A toy elephant's head stands on one hollow post, leaning 18° forward, and turns with it 20° each way. We need 100,000 a year. Heights run along the post from a datum on its axis.

The body closes from both sides with a deck 2.9 mm thick, centred at -13.8, with a 13 mm hole. Stops from -17.9 to -20.3 stand 5.4 mm to each side, 4.6 to 7.4 before and behind. A collar, 16.4 mm inside, has a floor at -3.4 and above it a 22.5 mm mouth up to 0; a sponge washer on the floor, 15.5 by 21.8 mm, must be squeezed from 3 to 2 mm.

The head's floor has a 20.2 mm hole; two forward-facing screw bosses lie 5.1 mm ahead of the datum, 20.3 plumb above and 13.5 to each side. A plug of 8.0 × 3.2 mm must pass.

Loads: 1.7 N m of twist; 50 N down, 85 mm ahead of the deck.

Since the body closes from both sides, a groove can hold the post: 12.6 mm across and 3.5 wide, in a 16 mm shank. The post is ABS, moulded with its parting along its length so that the groove comes out freely. A slide forms the bore.

In the collar's mouth the post steps out to 19.5 mm. That shoulder lies 2 mm over the collar's floor and squeezes the sponge. The bore is more than 9 mm wide throughout and lets the plug pass on its lead.

The push bends the post with 50 × 85 = 4,250 N mm. If the groove carries it all, 4,250/133 mm³ = 32 MPa. That is close for ABS, so it should be tested first.

Two lugs at the lower end, 14.8 mm over their tips and 6.2 mm wide, with the bore between them, meet two stops at once; each takes 1,700/(2 × 5.9) = 144 N.

Two channel-shaped arms reach the head's bosses. Their screw holes run out sideways as slots, which the mould halves can form.

The model, in build123d:

```python
"""Neck post, drawn leaning. The brief's datum is NECK_AT, 104 mm above the origin and 1 mm ahead of it; heights run along NECK's Z."""

import math
from build123d import *

def sin(degrees):
    return math.sin(math.radians(degrees))


def cos(degrees):
    return math.cos(math.radians(degrees))


X = Vector(1, 0, 0)
HANDS = LEFT, RIGHT = -1, 1  # the elephant looks toward -X; these are the signs of Y
DRAFT = 0.7
SCREW_D = 2
WELL_FLOOR = 1.5
NECK_AT = Vector(-1, 0, 104)
NECK_LEAN = 18
NECK = Plane(NECK_AT, x_dir=(cos(NECK_LEAN), 0, sin(NECK_LEAN)), z_dir=(-sin(NECK_LEAN), 0, cos(NECK_LEAN)))
NECK_D = 19.5
COLLAR_FLOOR = -3.4
POST_D = 16
GROOVE_D = 12.6
DECK = (-15.4, -12.2)
POST_END = -17.5
POST_TOP = 26
RING_SQUEEZED = 2
NECK_SCREWS = tuple((-6.1, hand * 13.5, 124.3) for hand in HANDS)  # high above the hole, so that the two bear a push on the trunk between them
NECK_LUG = (7.4, 3.1)


def rod(at, way, length, d, draft=0.0):
    """A round boss or hole from at along way; with draft it widens as it goes."""
    plane = Plane(origin=at, z_dir=way)
    if draft:
        return Solid.make_cone(d / 2, d / 2 + length * math.tan(math.radians(draft)), length, plane)
    return Solid.make_cylinder(d / 2, length, plane)


def prism(plane, corners, length, draft=0.0, radius=0.0):
    """A polygon of the plane, drawn out along its normal (against it if length is negative); with draft it widens as it goes."""
    face = Face(Wire.make_polygon([plane.from_local_coords(corner) for corner in corners]))
    if radius:
        face = face.fillet_2d(radius, face.vertices())
    way = plane.z_dir * length
    if not draft:
        return Solid.extrude(face, way)
    return Solid.extrude_taper(face if face.normal_at().dot(way) > 0 else -face, way, -draft)


def box(u0, u1, v0, v1):
    return ((u0, v0), (u1, v0), (u1, v1), (u0, v1))


def side_plane(y, plane=Plane.XY):
    """The plane at y whose coordinates are x and z (those of another plane, if one is named). Its normal is -Y."""
    return Plane(plane.origin + plane.y_dir * y, x_dir=plane.x_dir, z_dir=-plane.y_dir)


def rib(corners, tip, root, plane=Plane.XY, draft=DRAFT):
    """A rib of that x, z outline from y = tip to y = root, where it is thicker."""
    return prism(side_plane(tip, plane), corners, tip - root, draft)


def neck_bore(past=1):
    with BuildPart() as part:
        with BuildSketch(side_plane(0, NECK)):
            Polygon((0, POST_END - 4), (4.6, POST_END - 4), (4.8, DECK[1] + 1.8), (6.2, DECK[1] + 1.8), (6.35, 0), (7.8, 0), (7.8 + (POST_TOP + past) * sin(DRAFT), POST_TOP + past), (0, POST_TOP + past), align=None)
        revolve(axis=Axis(NECK_AT, NECK.z_dir))
    return part.part


shoulder, outer, post, groove = COLLAR_FLOOR + RING_SQUEEZED, NECK_D / 2, POST_D / 2, GROOVE_D / 2
with BuildPart() as part:
    with BuildSketch(side_plane(0, NECK)):
        Polygon((0, POST_END - 0.4), (post - 0.4, POST_END), (post, POST_END + 0.4), (post, DECK[0] - 0.07), (groove, DECK[0] + 0.03), (groove, DECK[1] + 0.35), (post, DECK[1] + 0.45),
                (post, shoulder - 0.04), (outer, shoulder + 0.06), (outer, POST_TOP), (0, POST_TOP + 0.5), align=None)
    revolve(axis=Axis(NECK_AT, NECK.z_dir))
    add(prism(NECK.offset(POST_END + 0.5), box(-NECK_LUG[0], NECK_LUG[0], -NECK_LUG[1], NECK_LUG[1]), -3.2))
    x, y, z = NECK_SCREWS[1]
    back, web, front = x - 0.03, x - WELL_FLOOR + 0.03, x - 5
    channel = ((back, z - 3.9), (back, z + 3.6), (front, z + 3.6), (front, z + 2.1), (web, z + 2.1), (web, z - 2.3), (front, z - 2.3), (front, z - 3.9))
    for hand in HANDS:
        add(rib(channel, hand * (y + 3), hand * 8.5, draft=0.5))
    add(neck_bore(), mode=Mode.SUBTRACT)
    for hand in HANDS:
        add(rod((x + 1, hand * y, z), -X, 4, SCREW_D + 0.2), mode=Mode.SUBTRACT)
        add(rib(box(x - 3, x + 1, z - SCREW_D / 2 - 0.12, z + SCREW_D / 2 + 0.12), hand * y, hand * (y + 4)), mode=Mode.SUBTRACT)

result = part.part
```
